The right-hand bearing of a tilting camera head in a small drone, which is also the way out for its wiring: one round 1 mm lead and three 0.5 mm leads. They arrive with plugs already fitted, up to 5 × 2.8 mm, which just pass through the head's bore. They turn into the bearing from the head's inside, inboard of x 10, and run aft in the hollow cheek.

Take the tilt axis at the centreline as datum, x outward, y aft, z up, in mm. The cheek's inner wall, x 17.7 to 18.9 at the height of the axis and leaning 0.6° inward as it rises, has a notch open at the top, radius 7.1 below the axis, with sides that spread 3° each toward the top. The chin closes it at z 18. The cheek's own top is open along a slope from (y 0.8, z 13.3) to (y −11.2, z 3.2), out to x 24.7, and needs covering. The head's drum, 14 across, ends at x 16. Its bore narrows from 6.3 to 6.1.

The head weighs 9 g and swings 90°. Make 100,000 a year.

The plugs settle the shape: they are too big to thread through a trunnion, so the leads must be laid in sideways. I make the trunnion hollow, with a bore of 3.4 mm that widens outward, and slit it along its rear side. The slit is 1.2 mm wide at the flange, just enough for the 1 mm lead, and opens to 1.4 mm at the trunnion's tip. It faces aft, the way the leads leave.

The trunnion stops at x 10.8, so the leads have room to bend into it, and its mouth is flared so that they don't rub on an edge as the head swings. Outside it tapers from 6.1 to 5.9 mm and runs in the plain bore. With 9 g to carry, the slit costs no strength that matters.

The rest is a plate that slides down into the notch, a flange 1 mm wider behind the cheek's wall, and a sloping lid over the cheek. The lid ends at x 23.7, which leaves a slit of 1 mm along the cheek's outer wall, so the top isn't fully covered yet. The lid must run on to x 24.5, with its front outer corner cut back by 1 mm over those last 0.8 mm, to clear the bevel at the front of the cheek. The chin, 0.1 mm above, keeps it down. It is moulded in ABS.

The model, in CadQuery:

```python
"""Idler bracket, for the right-hand side: the origin is on the tilt axis at the centreline, Y runs aft and Z up, but outward is -X."""

import math
import cadquery as cq

WALL = 1.2
DRAFT = 0.6  # ribs, bosses and bores
SHUT_OFF = 3  # openings where the halves of a mould meet face to face
CEILING = 40
CHEEK_TOP = [(-66.2, 35.3), (-78.2, 25.2)]
CHEEK_IN = 18
CHEEK_EDGE = 24.3
TILT_Y, TILT_Z = -67, 22
DRUM_D = 14
DRUM_END = 16
TRUNNION_D = 6
IDLER_TIP = 10.8  # leaves the head's leads room to turn into it


def slope(angle):
    return math.tan(math.radians(angle))


def turned(points):
    """An outline in (x, radius), revolved about X."""
    return cq.Workplane("XY").polyline(points).close().revolve(360, (0, 0, 0), (1, 0, 0))


face, back = CHEEK_IN - 0.3, CHEEK_IN + WALL - 0.1
(y0, z0), (y1, z1) = [(y - TILT_Y, z - TILT_Z) for y, z in CHEEK_TOP]
roof = CEILING - TILT_Z - 0.1


def top(y):
    return z0 + (z1 - z0) * (y - y0) / (y1 - y0)


def plate(r, x0, x1):
    """A plate that fills the notch in a cheek: round below, and widening upward."""
    foot = r * slope(45 - SHUT_OFF / 2)
    front = top(-r - 0.4)
    points = [
        (foot, -r),
        (foot + (roof + r) * slope(SHUT_OFF), roof),
        (y0 + 0.5, roof),
        (y0 + 0.15, z0),
        (-foot - (front + r) * slope(SHUT_OFF), front),
        (-foot, -r),
    ]
    profile = cq.Sketch().polygon([*points, points[0]]).vertices("<Y").fillet(r - 0.01)
    return cq.Workplane("YZ", origin=(x0, 0, 0)).placeSketch(profile).extrude(x1 - x0)


# Slides down into a cheek, closes it, and carries a trunnion
r = DRUM_D / 2
lid = (
    cq.Workplane("YZ", origin=(back + 1.1, 0, 0))
    .polyline([
        (y0 + 0.15, z0),
        (y1 + 1.6, top(y1 + 1.6)),
        (y1 + 1.6, top(y1 + 1.6) - 1.5),
        (y0 + 0.15, z0 - 1.5),
    ])
    .close()
    .extrude(CHEEK_EDGE - 0.6 - (back + 1.1), taper=DRAFT)
)

drum_r = (DRUM_D - 0.1) / 2
drum_end = DRUM_END + 0.2
drum = turned([
    (face, 0),
    (face, drum_r),
    (drum_end, drum_r - (face - drum_end) * slope(1)),
    (drum_end, 0),
])
trunnion = turned([
    (face, 0),
    (face, TRUNNION_D / 2 + 0.05),
    (IDLER_TIP + 0.4, TRUNNION_D / 2 - 0.06),
    (IDLER_TIP, TRUNNION_D / 2 - 0.36),
    (IDLER_TIP, 0),
])

# The hollow of the bracket, open toward its cheek
bore = turned([
    (30, 0),
    (30, DRUM_D / 2 - 1.1),
    (DRUM_END + 1.4, DRUM_D / 2 - WALL - 0.1),
    (DRUM_END + 1.4, 2.6),
    (DRUM_END + 0.8, 2.05),
    (IDLER_TIP + 0.4, 1.7),
    (IDLER_TIP, 1.7 + 0.4 * slope(30)),
    (IDLER_TIP, 0),
])

# the head's leads are laid in from behind, with their plugs on
slot_length = back + 2 - 8
slot_growth = 2 * slot_length * slope(DRAFT)
slot = (
    cq.Workplane("YZ", origin=(8, 0, 0))
    .center(6.5, 0)
    .rect(11 + slot_growth, 1.2 + slot_growth)
    .extrude(slot_length, taper=DRAFT)
)

bracket = (
    plate(r, face, back)
    .union(plate(r + 1, back, back + 1.1))
    .union(lid)
    .union(drum)
    .union(trunnion)
    .cut(bore)
    .cut(slot)
)

result = bracket.mirror("YZ")
```
